Design the hinge pin for the legs of a toy robot. It joins two flat polypropylene beams that swing against each other, and a child pushes it in and pulls it out by hand.

- Both beams are 9.8 mm thick. Their facing sides lie 0.1 mm either side of the pin's middle.
- Each hole has a 7.6 mm bore. At both faces it opens into a mouth 8.4 mm wide and 1.2 mm deep, with a 0.4 mm cone down to the bore.
- Both beams must turn freely, yet keep their gap, because other parts pass close by.
- Nothing may stand out beyond the outer faces, 9.9 mm from the middle.
- A stalled drive loads the pin with about 8 N across.
- Six go into each robot, 300,000 a year.

The pin has to hold two beams endwise without tools, so it snaps. A collar in the middle, 8.2 mm across and 2.75 mm long, sits in the two facing mouths. Barbs of the same diameter spring into the outer mouths. Between collar and barbs each beam has about 0.1 mm of end play, which keeps the gap.

The shank is 7.35 mm, loose enough to turn in the 7.6 mm bore. A 4.2 mm slot splits each end into two arms about 1.6 mm thick. To pass the bore an arm bends 0.43 mm over roughly 7.3 mm: the barb is 5.6 mm wide, and its edges need more than the 0.3 mm at its crown. The arm's section is a segment of a circle, with its outermost fibre 0.93 mm from the neutral axis, so the strain is 3 × 0.93 × 0.43 / 7.3², about 2.3 %. Handbooks allow acetal some 2 to 4 % in a snap that is used often, so the arms bear it, but without much to spare. The barbs slope on both sides, so a pull releases them.

At 19.6 mm overall the pin ends 0.1 mm inside the outer faces. A flat on the collar, 0.4 mm deep, keeps the gate's scar away from the beams that turn on it. The slots widen outward from the middle for draft.

CAD program (build123d, mm):

```python
"""Pivot pin."""

from build123d import *

PITCH = 10
COLLAR_D = 8.2
PIVOT_D, PIVOT_LONG, PIVOT_SLOT = 7.35, 19.6, 4.2
PIVOT_COLLAR = 2.75  # between collar and barbs a beam has 0.1 of end play, so the layers keep their gap
BARB_LONG, BARB_LAND, BARB_FLATS = 1.35, 0.4, 5.6
GATE_DEEP = 0.4


def turned(*profile):
    """A body of revolution about Z from (radius, z) points."""
    with BuildPart() as body:
        with BuildSketch(Plane.XZ):
            with BuildLine():
                Polyline(*profile, close=True)
            make_face()
        revolve(axis=Axis.Z)
    return body.part


def block(x0, x1, y0, y1, z0, z1):
    return Solid.make_box(abs(x1 - x0), abs(y1 - y0), abs(z1 - z0), Plane((min(x0, x1), min(y0, y1), min(z0, z1))))


tip, shank, barb = PIVOT_LONG / 2, PIVOT_D / 2, COLLAR_D / 2
catch = tip - BARB_LONG
with BuildPart() as pin:
    add(turned((0, 0), (shank, 0), (shank, catch - 0.15), (barb, catch + 0.2), (barb, catch + 0.2 + BARB_LAND), (shank, tip - 0.1), (0, tip)))
    with BuildSketch(Plane.XY.offset(catch - 0.5)):  # the barbs stand only where the arms spring
        Circle(barb + 1)
        Circle(shank, mode=Mode.SUBTRACT)
        Rectangle(2 * barb + 2, BARB_FLATS, mode=Mode.SUBTRACT)
    extrude(amount=BARB_LONG + 1, mode=Mode.SUBTRACT)
    with BuildSketch(Plane.XY.offset(PIVOT_COLLAR / 2)):  # the slot, drafted from both sides
        Polygon(*[(x * (PIVOT_SLOT / 2 + 0.06 * abs(y)), y * barb) for x, y in ((1, -1), (1, 0), (1, 1), (-1, 1), (-1, 0), (-1, -1))], align=None)
    extrude(amount=tip, mode=Mode.SUBTRACT)
    add(turned((0, 0), (barb, 0), (barb, PIVOT_COLLAR / 2), (0, PIVOT_COLLAR / 2 + 0.1)))
    add(block(barb - GATE_DEEP, PITCH, -barb, barb, 0, PIVOT_COLLAR), mode=Mode.SUBTRACT)  # a flat on the collar keeps the gate's scar off the beams that turn on it
    mirror(about=Plane.XY)

result = pin.part
```
